A cross bar of 30 mm square steel tube, wall 2 mm, joins the tops of two props. In each of its ends a 15.9 mm pin must turn as a conveyor's incline is set, a few times a week and by hand. Design the bearing for that pin.

The pin enters 30 mm deep and carries 410 N across its axis. It has a groove 6.6 mm wide, centred 15 mm from the bearing's mouth. An M6 set screw, put in through a hole in the bar's side, has to reach that groove to brake the pin and keep it in. The stand needs two of these bearings, 600 a year.

The motion is slow and rare, and 410 N over the 16 x 23.4 mm that bears on either side of the groove averages about 1.1 MPa. A greased plain steel bore is enough, and it can be welded straight to the bar.

The bush is turned from square S235 bar. Its 25 mm round body slips into the tube's 26 mm bore, with a 1 mm chamfer to lead it in. A 28 mm square flange, 3 mm thick, is left at the mouth. It shuts the tube, and the 1 mm step round it takes the weld.

The bore is 16 mm, which gives the pin 0.1 mm of play. The M6 thread goes through one side at mid length, 15 mm from the mouth, where the groove lies. The wall there is 4.5 mm, or four and a half turns. Welding heat would distort both, so the bore is reamed and the thread tapped afterwards.

The part in CadQuery (millimetres):

```python
"""Head bush. The origin is on the bore's axis at mid length; the mouth, with its flange, is at z = -15."""

import cadquery as cq

M6 = 6
LEAD_IN = 1
WALL = 2
PLUG_PLAY, PLUG_OUT = 1, 3  # a plug's square flange shuts its tube, and the step takes a weld all round
INNER = 30  # width of the cross bar's square tube
BUSH_W, BUSH_D, BUSH_L, BUSH_BORE = 28, INNER - 2 * WALL - PLUG_PLAY, 30, 16

flange = cq.Workplane("XY", origin=(0, 0, -BUSH_L / 2)).rect(BUSH_W, BUSH_W).extrude(PLUG_OUT)

set_thread = cq.Workplane("YZ", origin=(BUSH_D / 2, 0, 0)).circle(M6 / 2).extrude(-8)

bush = (
    cq.Workplane("XY")
    .cylinder(BUSH_L, BUSH_D / 2)
    .faces(">Z")
    .edges()
    .chamfer(LEAD_IN)
    .union(flange)
    .faces(">Z")
    .workplane()
    .hole(BUSH_BORE)
    .cut(set_thread)
)

result = bush
```
